People lean on the top of this desktop robot frame. The part closes the frame above its motors and joins the upper ends of three rails.

Positions are in mm from the frame's axis, x to the right and y to the rear. Each is given for the rear rail and repeats every 120 degrees.

- Rail ends: 40 x 20, centred at (0, 110), each with an M5 thread at (10, 110). They must be covered, corners included.
- A belt tension screw with a 5.7 head stands far below at (13.5, 93). It is turned from above with the part in place.
- A feed tube with a fitting 10 across comes down the axis.
- Load: 150 N from a hand near the middle. The nearest parts below are 15 away.
- Dry room. 100 a year, with no money for tooling.

Everything here is an outline with through holes, so one laser cut from 6 mm acetal sheet finishes the part.

The rail ends' outer corners lie at radius 121.7 (120 and 20 mm). A plain disc of 250 mm covers them by 3.3 mm and has no corners to catch a hand.

For strength I take a strip 100 mm wide over the 190 mm between two rails: 150 x 190 / 4 = 7,125 N mm on a section modulus of 600 mm³ gives 12 MPa, low for acetal. It will sag visibly under a hand, but there are 15 mm below it.

Three 5.5 mm holes take the M5 screws. Three of 6.2 mm let a driver through to the tension screws, and even the 5.7 mm heads would pass. The middle hole is 12 mm, 1 mm clear all round the feed fitting.

The part in build123d (millimetres):

```python
"""Top plate."""

import math
from build123d import *

TOWERS = {"A": 0, "B": 120, "C": 240}  # rear, front left, front right
TOWER_R = 110
SLOT_U = 10
PLATE_T = 6
TOP_D = 250
FEED_D = 12
M5_CLEAR = 5.5
BELT_R = 93
JACK_U = 13.5
JACK_ACCESS = 6.2


def sin(degrees):
    return math.sin(math.radians(degrees))


def cos(degrees):
    return math.cos(math.radians(degrees))


def turned(points, degrees):
    return [(x * cos(degrees) - y * sin(degrees), x * sin(degrees) + y * cos(degrees)) for x, y in points]


def on_towers(points):
    return [p for angle in TOWERS.values() for p in turned(points, angle)]


def top_blank():
    with BuildSketch() as blank:
        Circle(TOP_D / 2)
        Circle(FEED_D / 2, mode=Mode.SUBTRACT)
        with Locations(*on_towers([(SLOT_U, TOWER_R)])):
            Circle(M5_CLEAR / 2, mode=Mode.SUBTRACT)
        with Locations(*on_towers([(JACK_U, BELT_R)])):
            Circle(JACK_ACCESS / 2, mode=Mode.SUBTRACT)  # a driver's way to the tension screw
    return blank.sketch


with BuildPart() as plate:
    extrude(top_blank(), PLATE_T)

result = plate.part
```
